Design the lower cap of a sterile needle adapter. It covers the Luer end and is the handle for screwing the adapter into its holder, at up to 150 N mm.

Datum: the joint with the upper cap, z = 0.

- Upper cap: collar 8.8 mm across, socket 7.7 with a 0.4 mm chamfer, 0.55 wall at the mouth. It should pull off at 3 to 15 N. Each moulding varies by 0.06 mm.
- Hub: 7 mm flange resting at z = 3.5; below it a 4.8 mm body to z = -2.5, then a cone down to 3.96 mm at z = -11, which must touch nothing. Four pointed keys at 90°, 1 mm wide, 6.22 mm across at the flange and 5.8 at z = -2.5, enter at any angle and are held lightly.
- A paper seal covers 4.75 mm each side of the joint.

Ethylene oxide must get in by a winding way. Stay above z = -45. 20 million a year.

Polypropylene in a multi-cavity injection mould suits the volume and the gas. The cap is 43 mm long with its spigot, fed through the closed end so that the long core stays centred, and has no undercut.

Eight splines take the four keys between them, so the hub slides out but cannot turn. Their knife-edged ends steer the keys from any angle. The 6.1 mm mouth grips only the keys' crests near the flange, by 0.11 mm; the worst mouldings use that up, so the mouth is held to 0.03 mm, and the hub's designer is asked to hold the keys to the same, which leaves 0.05. At 150 N mm each key presses with 150 / (4 × 2.8) = 13 N.

The spigot falls from 7.9 to 7.4 mm, so it stretches only the other cap's lip, by about 0.145 mm; 0.025 remains at the worst mouldings, too little for 3 N. At 0.145 mm the lip presses with some 45 N; friction of 0.3, less the taper's 0.076, makes that a pull of 10 N. The pull goes roughly with the stretch, so the tightest pair, at 0.265 mm, needs about 18 N, over the 15 allowed. So the spigot is held to 0.03 mm, and the upper cap's designer is asked to hold the socket to the same: 0.085 to 0.205 mm of stretch, or about 6 to 14 N when new, to be proved by pulling the first mouldings apart. Polypropylene relaxes in store: at half the force the loosest pair is down to 3 N, with nothing to spare. So pull some apart after gassing and ageing too; if any falls below 3 N, the spigot's root must grow by 0.05 mm, which gives about 9 to 17 N when new and 4 to 9 N at half. At 17 N the tightest is over the 15 allowed until it relaxes, so those caps too must be pulled after gassing. Unless the pulls call for it, the root stays at 7.9 mm. A drafted 8.8 mm collar carries the seal.

For the gas there is a notch in the collar, a groove on the spigot's opposite side, and two notches across the rim. Four ribs stand 0.5 mm proud at the closed end, for grip, and fade into the cone.

CAD program (build123d, mm):

```python
"""Long (lower) cap. Here z = 0 is its closed end; the joint with the short (upper) cap, the brief's datum, is at JOINT_Z."""

from math import cos, radians, sin, tan
from build123d import *

COLLAR_D, COLLAR_LEN, SHOULDER = 8.8, 6.4, 0.6
CONE_D = 7.9  # both caps, next to their collars
JOINT_Z = 39.5  # the collars meet under the label
SOCKET_D, PLUG_GRIP, SPIGOT_TIP_D, SPIGOT_LEN = 7.7, 0.2, 7.4, 3.5
SPIGOT_D = SOCKET_D + PLUG_GRIP  # at the root; the spigot is held to 0.03 mm either way, for the pull
VENT_W, VENT_DEPTH = 0.6, 0.15  # of the winding way for the sterilising gas
LEAD_IN, EDGE_R, DRAFT = 0.2, 0.3, 0.5
RIM_Z = JOINT_Z + SPIGOT_LEN
FOOT_D, FLOOR = 5.6, 1.0
RIBS, RIB_W, RIB_SPAN, RIB_LEN = 4, 0.8, 6.6, 20
FOOT_BORE, SPLINE_BORE, MOUTH_BORE = 3.7, 5.0, 6.1  # the mouth is held to 0.03 mm either way, to grip the keys
SPLINES, SPLINE_W, SPLINE_END = 8, 0.9, 30
SPLINE_TOP_W, POINT, RAKE = 0.7, 20, 30  # splines and keys end in a raked knife edge, POINT to each side
KEYS = 4
HANGING = (Align.CENTER, Align.CENTER, Align.MAX)


def turned(points):
    """A solid of revolution about z from (diameter, z) points."""
    with BuildPart() as body:
        with BuildSketch(Plane.XZ):
            Polygon(*[(d / 2, z) for d, z in points], align=None)
        revolve(axis=Axis.Z)
    return body.part


def rims(body, *places):
    """The round edges at these (diameter, z) places."""
    return [edge for edge in body.edges().filter_by(GeomType.CIRCLE) for d, z in places
            if abs(2 * edge.radius - d) < 0.01 and abs(edge.arc_center.Z - z) < 0.01]


def spread(length):
    """What the draft adds to a diameter over this length."""
    return 2 * length * tan(radians(DRAFT))


def make_blade(plane, root_w, top_w, length, depth):
    """A rib that rises from this plane's origin to a knife edge; the edge is raked, and leaves no flat to land on."""
    shoulder = length - top_w / 2 / tan(radians(POINT))
    with BuildPart() as blade:
        with BuildSketch(plane):
            Polygon((-root_w / 2, 0), (root_w / 2, 0), (top_w / 2, shoulder), (0, length), (-top_w / 2, shoulder), align=None)
        extrude(amount=depth, dir=(cos(radians(RAKE)), 0, sin(radians(RAKE))))
    return blade.part


collar_z = JOINT_Z - COLLAR_LEN
crest = Plane((SPLINE_BORE / 2, 0, SPLINE_END), x_dir=(0, 1, 0), z_dir=(1, 0, -tan(radians(DRAFT))))
spline = make_blade(crest, SPLINE_W, SPLINE_TOP_W, RIM_Z - 3 * LEAD_IN - SPLINE_END, SPLINE_W)
with BuildPart() as cap:
    # Cone, collar and spigot
    add(turned([(0, 0), (FOOT_D, 0), (CONE_D, collar_z - SHOULDER), (COLLAR_D - spread(COLLAR_LEN), collar_z),
                (COLLAR_D, JOINT_Z), (SPIGOT_D, JOINT_Z), (SPIGOT_TIP_D, RIM_Z - LEAD_IN),
                (SPIGOT_TIP_D - LEAD_IN, RIM_Z), (0, RIM_Z)]))
    fillet(rims(cap, (FOOT_D, 0)), EDGE_R)
    # Grip ribs, which grow out of the cone
    with BuildSketch(), PolarLocations(RIB_SPAN / 4, RIBS):
        RectangleRounded(RIB_SPAN / 2, RIB_W, EDGE_R)
    extrude(amount=RIB_LEN, taper=-DRAFT)
    # Bore, and the splines that turn the hub
    add(turned([(0, FLOOR), (FOOT_BORE, FLOOR), (SPLINE_BORE, SPLINE_END), (MOUTH_BORE - LEAD_IN, collar_z),
                (MOUTH_BORE, RIM_Z - LEAD_IN), (MOUTH_BORE + LEAD_IN, RIM_Z), (0, RIM_Z)]), mode=Mode.SUBTRACT)
    fillet(rims(cap, (FOOT_BORE, FLOOR)), FLOOR / 2)
    with PolarLocations(0, SPLINES, start_angle=180 / SPLINES):
        add(spline)
    # The gas comes in by a notch in the collar and goes half round the joint in the short cap's chamfer
    with Locations((SPIGOT_D / 2, 0, JOINT_Z)):
        Box(COLLAR_D - SPIGOT_D, VENT_W, VENT_DEPTH, align=(Align.MIN, Align.CENTER, Align.MAX), mode=Mode.SUBTRACT)
    # It rises in a groove in the spigot, and two notches across the rim let it under the hub's flange
    with BuildSketch(Plane.XZ):
        Polygon((-COLLAR_D / 2, JOINT_Z), (VENT_DEPTH - SPIGOT_D / 2, JOINT_Z),
                (VENT_DEPTH - SPIGOT_TIP_D / 2, RIM_Z), (-COLLAR_D / 2, RIM_Z), align=None)
    extrude(amount=VENT_W / 2, both=True, mode=Mode.SUBTRACT)
    with Locations((0, 0, RIM_Z)), PolarLocations(SPIGOT_D / 2, 2, start_angle=180 / KEYS):
        Box(SPIGOT_D - SPLINE_BORE, VENT_W, VENT_DEPTH, align=HANGING, mode=Mode.SUBTRACT)

result = cap.part
```
